After a motor's stator is wound, each slot still has an open mouth and two coils of different phases side by side. This part closes the one and parts the other.

- Slot: teeth 30 degrees apart. A 0.5 mm liner covers the iron up to the shoe tips, 3 mm apart. Along each tooth's centreline, the inner face of the liner's lips lies 42.5 mm from the motor's axis and the coils begin at 43. The liner's side walls stand 6 mm to either side of that centreline.
- Between the coils runs a 2 mm lane, on the slot's middle, out to the liner's back at 54.3 mm radius.
- Stack with end rings: 78 long.
- Wire to iron at the mouth: at least 3.5 mm along the surfaces.
- 200 V supply, 155 °C.
- Goes in endways; resin must then flow along the lane.
- 144,000 a year.

Both jobs fit one constant section, a tee, extruded in glass-filled PPS and cut to 78 mm. PPS stands 155 °C, and the glass stiffens a strip this thin, which has to be pushed in endways without buckling.

The bar is 0.5 mm thick, which fills the room between the liner's lips and the coils. It is slightly vee-shaped, to lie flat on both lips. On each side it laps the lip by 3.1 mm; with the edges of bar and liner, the path from wire to iron is about 4 mm.

The stem stands in the lane between the phases. It is 0.6 thick, so 0.7 mm stays open on either side for the resin. It ends at 54.0 mm radius, where its corners clear the liner's back by 0.26 mm. An extruded section this tall varies by about 0.15, so with a stem out to 54.2, which leaves only 0.07 mm, some wedges would jam. At 54.0 it still reaches as far out as the coils do beside the lane.

CAD program (build123d, mm):

```python
"""Slot wedge. A tee: its bar closes the slot's mouth, and its stem stands in the lane between the two phases."""

from math import cos, radians, sin, tan
from build123d import *

SLOTS = 12
SHEETS = 144
SHEET_T = 0.5
STACK_L = SHEETS * SHEET_T
SHOE_AT = 42
SLOT_MOUTH = 3
CAP_T = 3
LINER_T, LINER_L = 0.5, STACK_L + 2 * CAP_T
WEDGE_T, WEDGE_LAP, BARRIER_T, BARRIER_END = 0.5, 3.1, 0.6, 54.0  # laps the liner's lips: 4 from wire to iron at the mouth
COIL_FROM = SHOE_AT + LINER_T + WEDGE_T


def turned(point, angle):
    x, y = point
    return x * cos(radians(angle)) - y * sin(radians(angle)), x * sin(radians(angle)) + y * cos(radians(angle))


HALF_SLOT = 180 / SLOTS


def beside_middle(x, gap):
    """How far from a tooth's centre line the slot's middle lies at x, less half of gap."""
    return x * tan(radians(HALF_SLOT)) - gap / 2 / cos(radians(HALF_SLOT))


def mirrored(half):
    """The same points on the other side of the slot's middle."""
    return [turned((x, -y), 2 * HALF_SLOT) for x, y in half[::-1]]


SHOE_TIP = beside_middle(SHOE_AT, SLOT_MOUTH)

lip, edge = SHOE_AT + LINER_T, SHOE_TIP - WEDGE_LAP
half = [(lip, edge), (COIL_FROM, edge), (COIL_FROM, beside_middle(COIL_FROM, BARRIER_T)), turned((BARRIER_END, -BARRIER_T / 2), HALF_SLOT)]
with BuildPart() as part:
    with BuildSketch():
        Polygon((lip, beside_middle(lip, 0)), *half, *mirrored(half), align=None)
    extrude(amount=LINER_L)

result = part.part
```
